A patient lift's leg turns on an upright hub. Behind the hub, this part carries the large braked castor and turns with the leg.

- Datum: the hub's axis, and the castor's seat plane, which is this part's underside.
- The hub is of weldable steel, 40 mm in diameter. It passes through the part, which mustn't turn on it.
- Castor: M10 threaded stem, 153 mm from the hub's axis, with a round seat 44 mm across. The wheel touches the floor up to 32 mm further out.
- One castor may carry 1,000 N.
- A steering lug is welded against one edge and the underside, 107 to 115 mm from the hub's axis. Its upright face lies 23.3 mm from the centre line.
- A fixed fork plate lies 12 mm above the seat plane, out to 30 mm from the hub's axis.
- Fitters change castors with hand tools.
- 800 a year.

With the castor trailing outward, the load acts 185 mm from the hub's axis, or 165 mm from the hub's side. That is 165 N m on a section about 51 mm wide. In 10 mm plate the stress is 165,000 / 850 = 194 MPa, which suits S355. An 8 mm plate would see about 300 MPa.

Ten millimetres also gives the M10 stem a full diameter of thread, so the castor screws straight into the plate without a nut. The top stays 2 mm under the fork.

The outline is two arcs joined by straight lines. A 26 mm radius leaves about 6 mm of plate round the hub for the weld, and a 22 mm radius covers the castor's seat. The taper passes 23.1 mm from the centre line at the steering lug, which closes that joint to 0.3 mm or less.

The blank is flat and laser-cut, then drilled and tapped. It has no hand, so one piece serves both legs.

The part in build123d (millimetres):

```python
"""Caster arm."""

from math import acos, atan2, cos, degrees, hypot, radians, sin
from build123d import *

HUB_D = 40
HEEL_T = 10
HEEL_W = 44
HEEL_LENGTH = 153
BIG = dict(d=100, rim=86, trail=32, half=24, tread=14, height=118, neck=46, thread=10, stem=HEEL_T)


def polar(length, angle, start=(0, 0)):
    return start[0] + length * cos(radians(angle)), start[1] + length * sin(radians(angle))


def facing_up(wire):
    face = Face(wire)
    return face if face.normal_at().Z > 0 else -face


def wrap(circles):
    """A plate's outline drawn counter-clockwise round circles (x, y, r): r = 0 is a corner, r < 0 a hollow."""
    tangents, edges = [], []
    for a, b in zip(circles, [*circles[1:], circles[0]]):
        way = degrees(atan2(b[1] - a[1], b[0] - a[0]) - acos((a[2] - b[2]) / hypot(b[0] - a[0], b[1] - a[1])))
        tangents.append((polar(a[2], way, a), polar(b[2], way, b), way))
    for c, before, (start, end, way) in zip(circles, [tangents[-1], *tangents], tangents):
        if c[2]:
            sweep_angle = (way - before[2]) % 360 - 360 * (c[2] < 0)
            edges.append(Edge.make_three_point_arc(before[1], polar(c[2], before[2] + sweep_angle / 2, c), start))
        edges.append(Edge.make_line(start, end))
    return facing_up(Wire(edges))


with BuildPart() as arm:
    extrude(wrap([(0, 0, HUB_D / 2 + 6), (HEEL_LENGTH, 0, HEEL_W / 2)]), HEEL_T)
    Hole(HUB_D / 2 + 0.15)
    with Locations((HEEL_LENGTH, 0)):
        Hole(BIG["thread"] / 2)

result = arm.part
```
